- Anchors one end of the strap that holds a 4.5 kg battery on a plastic tank.
- It stands on the tank's flat top, over two M4 inserts 48 mm apart. Datum: midway between them, at the tank's surface.
- The strap is webbing, 38 mm wide and 1.2 mm thick. It passes under the anchor and back over it, and must not chafe.
- Design load: the battery thrown upward at twice its weight, 88 N, shared by two anchors.
- The strap is pulled tight several times a day.
- Spray and sunlight.
- 4,000 a year.

Each anchor takes 44 N. A bar between two feet lets the strap loop round it, and moulding bar and feet as one leaves nothing to lose. I use glass-filled nylon, parted along the middle of the bar.

The bar is 6 mm wide and 4.5 mm high with rounded sides, so the webbing bends over no sharp edge. Taken as a beam of 48 mm with all of the load in the middle, it sees 0.53 N m and 38 MPa, which this nylon carries comfortably.

The feet are 9 mm across, which leaves 39 mm between them for the 38 mm strap. The bar's underside is 2 mm above the tank, enough for one layer of webbing to slide. An M4 screw goes down through each foot in a 4.5 mm hole. The whole anchor is 6.5 mm high.

The model, in OpenSCAD:

```openscad
// Strap anchor.

$fn = 96;

M4_CLEAR = 4.5;
ANCHOR_SPAN = 48;
ANCHOR_FOOT_D = 9;
ANCHOR_H = 6.5;
ANCHOR_BAR = [6, 4.5];

bar_w = ANCHOR_BAR[0];
bar_t = ANCHOR_BAR[1];
bar_z = ANCHOR_H - bar_t / 2;

// Round foot, widest at the middle of the bar
module foot() {
    rotate_extrude()
        polygon([
            [0, 0],
            [ANCHOR_FOOT_D / 2 - 0.15, 0],
            [ANCHOR_FOOT_D / 2, bar_z],
            [ANCHOR_FOOT_D / 2 - 0.06, ANCHOR_H],
            [0, ANCHOR_H]
        ]);
}

module bar() {
    translate([0, 0, bar_z])
        rotate([90, 0, 0])
            linear_extrude(height = ANCHOR_SPAN, center = true)
                hull()
                    for (side = [1, -1])
                        translate([side * (bar_w - bar_t) / 2, 0])
                            circle(d = bar_t);
}

module anchor() {
    difference() {
        union() {
            for (side = [1, -1])
                translate([0, side * ANCHOR_SPAN / 2, 0])
                    foot();
            bar();
        }
        for (side = [1, -1])
            translate([0, side * ANCHOR_SPAN / 2, 0])
                cylinder(d = M4_CLEAR, h = 3 * ANCHOR_H, center = true);
    }
}

anchor();
```
